- One of four posts that hold an instrument's turning stage above its foot.
- The posts stand at (±40, ±41) mm from the vertical axis. The foot's top and the upper plate's underside are 80 mm apart.
- An M5 screw comes in at each end on the post's axis, reaching 11 mm from below and 10 mm from above.
- Peak torque about the vertical axis is 1.5 N m on all four together. The upper plate may twist by 0.01° at most.
- A soft 4.5 mm cable winds loosely round the outside of the four.
- Temperature −40 to +30 °C, under a weather cover.
- 12 a year.

Twist sets the diameter. With both ends held square, a 12 mm aluminium post resists sideways movement with 12EI/L³ = 12 x 69,000 x 1,018/80³ = 1,650 N/mm. Four of them, 57 mm from the axis, twist by 0.004° at 1.5 N m, under half of what is allowed.

So I use 12 mm round bar in 6061-T6, faced to 80 mm on the lathe. The facing matters most, because square ends and equal lengths keep the upper plate level. Each end is tapped M5 to 13 mm, which leaves the screws clear of the bottom and about 50 mm solid between the two holes. The round, bare side gives the cable no edge to catch on, and 0.3 mm chamfers break the ends.

The model, in CadQuery:

```python
"""Post."""

import cadquery as cq

LEAD_IN = 0.3
PITCH = {2: 0.4, 2.5: 0.45, 3: 0.5, 4: 0.7, 5: 0.8}
CORE = {2: 1.6, 2.5: 2.05, 3: 2.5, 4: 3.3, 5: 4.2}
POST_D = 12
POST_H = 80
POST_THREAD = 13


def tapped(body, face, d, depth, run_out=2):
    """A thread, with the core hole so many pitches deeper."""
    return (
        body.faces(face)
        .workplane(origin=(0, 0, 0))
        .cboreHole(CORE[d], d, depth, depth + run_out * PITCH[d])
    )


post = (
    cq.Workplane("XY")
    .circle(POST_D / 2)
    .extrude(POST_H)
    .edges("%CIRCLE")
    .chamfer(LEAD_IN)
)
post = tapped(post, ">Z", 5, POST_THREAD)
post = tapped(post, "<Z", 5, POST_THREAD)

result = post
```
